- Protects the lower corners of a welding power source of about 20 kg when it is carried, set down or bumped by a trolley.
- One design should serve all four corners.
- Datum: the corner where the case's long side, end wall and underside meet.
- Case: 2 mm steel. On the long side are two M4 threads, 9 and 47 from the end and 13 above the underside.
- The side panel above starts 27.5 above the underside and must come off freely.
- Air slots in the end wall start 48 above the underside.
- Nothing hard may stand out of the guard, and it may be up to 8 thick.
- Workshop with spatter and dust; 600 a year.

Left and right corners are mirror images, so a single part must be its own mirror image. I make it symmetrical about the line of its screws: 28 mm high, 14 above and 14 below. Turned over, it fits the other side. Its top ends 27 mm above the underside, just short of the panel.

The guard is an angle. One leg is 58 mm long over the corner, 53 of it along the outside of the long side, and is 5 mm thick; it takes both M4 screws. The other reaches 22 mm across the end and needs no screw. It stands 0.3 mm off the end wall, so that the screwed leg always lies flat. The outer corner is rounded to 6 mm.

The screw heads sit in 8.2 mm recesses, 2.5 mm deep, below the surface that takes the knocks. PA12 gives a little under a blow where a metal angle would dent the case. It is printed, so 600 a year need no mould.

The part in CadQuery (millimetres):

```python
"""Corner guard. The origin is the middle of the case, at the height of the screws; the corner where long side, end wall and underside meet is at (188, 73, -13)."""

import cadquery as cq

CLEAR = {3: 3.4, 4: 4.5, 5: 5.5, 6: 6.6, 8: 9, 10: 11}  # clearance holes
WELDER = dict(length=376, width=146, screw_in=9, guard=58, guard_t=5)
GUARD_INSET = 38

x, y, t = WELDER["length"] / 2, WELDER["width"] / 2, WELDER["guard_t"]
low, high = -14, 14
end = x - WELDER["guard"] + t
corner = [(end, y), (x + 0.3, y), (x + 0.3, y - 22), (x + t, y - 22), (x + t, y + t), (end, y + t)]

guard = (
    cq.Workplane("XY", origin=(0, 0, low))
    .polyline(corner).close()
    .extrude(high - low)
    .edges("|Z and >X and >Y").fillet(6)
    .edges("|Z and >X and <Y").fillet(2)
    .edges("|Z and <X and >Y").fillet(2)
)

# Screws through the long side, their heads sunk into the guard
guard = (
    guard.copyWorkplane(cq.Workplane("ZX", origin=(0, y + t, 0)))
    .pushPoints([(0, x - WELDER["screw_in"] - inset) for inset in (0, GUARD_INSET)])
    .cboreHole(CLEAR[4], 8.2, t - 2.5)
)

result = guard
```
